- Job: one of four posts that carry a circuit board above a robot's base deck, with a controller board plugged in beneath it.
- Datum: the base deck's top face and the post's axis.
- Deck: 1.52 mm thick, 3.4 mm hole, M3 x 8 screw from below.
- Carried board: underside at 23 mm, 1.6 mm thick, 3.2 mm hole, M3 x 6 screw from above.
- The controller's straight edge passes 3.2 mm from the axis, about 10 to 12 mm above the deck. It must not be touched, whatever angle the post stops at.
- Load: a quarter of 70 g of boards and cables, times ten when the robot is set down hard, 1.7 N.
- Indoors and dry; 20,000 a year.

The load is trivial, so the controller's edge settles the section. A 5.5 mm hexagon has a corner radius of 3.18 mm and would leave 0.02 mm. A 4.7 mm hexagon reaches 2.71 mm and leaves 0.49 mm at any angle, with 0.85 mm of brass between thread and flat. I saw it from brass bar, face it to 23 mm and chamfer the corners at both ends.

Both ends are tapped M3. The lower screw reaches 8 - 1.52 = 6.5 mm in and the upper one 4.4 mm, so a thread of 7.5 mm serves both and the post has no wrong end. Each hole is drilled 9.5 mm deep plus 0.75 mm for the drill's point. Two of them leave 2.5 mm of solid brass in the middle, so the screws can't meet.

CAD program (CadQuery, mm):

```python
"""Shield post."""

from math import cos, radians, tan
import cadquery as cq

PITCH = {2: 0.4, 2.5: 0.45, 3: 0.5, 4: 0.7}
DRILL_POINT = 118
POST_AF, POST_CHAMFER = 4.7, 0.35
SHORT_POST = 23
POST_THREAD = 7.5
POST_DRILL = 9.5


def revolved(points):
    """A closed (radius, z) outline, revolved about Z."""
    return cq.Workplane("XZ").polyline(points).close().revolve(360, (0, 0, 0), (0, 1, 0))


def hexagon(across_flats):
    return cq.Workplane("XY").polygon(6, across_flats / cos(radians(30)))


def point_length(d):
    return d / 2 / tan(radians(DRILL_POINT / 2))


def blind_thread(d, thread, drilled):
    """A tapped blind hole, going down from z = 0."""
    core = d - PITCH[d]
    return revolved([(0, 0), (d / 2, 0), (d / 2, -thread), (core / 2, -thread), (core / 2, -drilled),
                     (0, -drilled - point_length(core))])


POST_TAPPED = (3, POST_THREAD, POST_DRILL)
across_flats = POST_AF
length = SHORT_POST
tapped = POST_TAPPED

flat_r, corner_r = across_flats / 2, across_flats / 2 + 2 * POST_CHAMFER
chamfered = revolved([(0, 0), (flat_r - 0.1, 0), (corner_r, corner_r - flat_r + 0.1), (corner_r, length - corner_r + flat_r - 0.1),
                      (flat_r - 0.1, length), (0, length)])

result = (
    hexagon(across_flats)
    .extrude(length)
    .intersect(chamfered)
    .cut(blind_thread(*tapped).translate((0, 0, length)))
    .cut(blind_thread(*tapped).rotate((0, 0, 0), (1, 0, 0), 180))
)
```
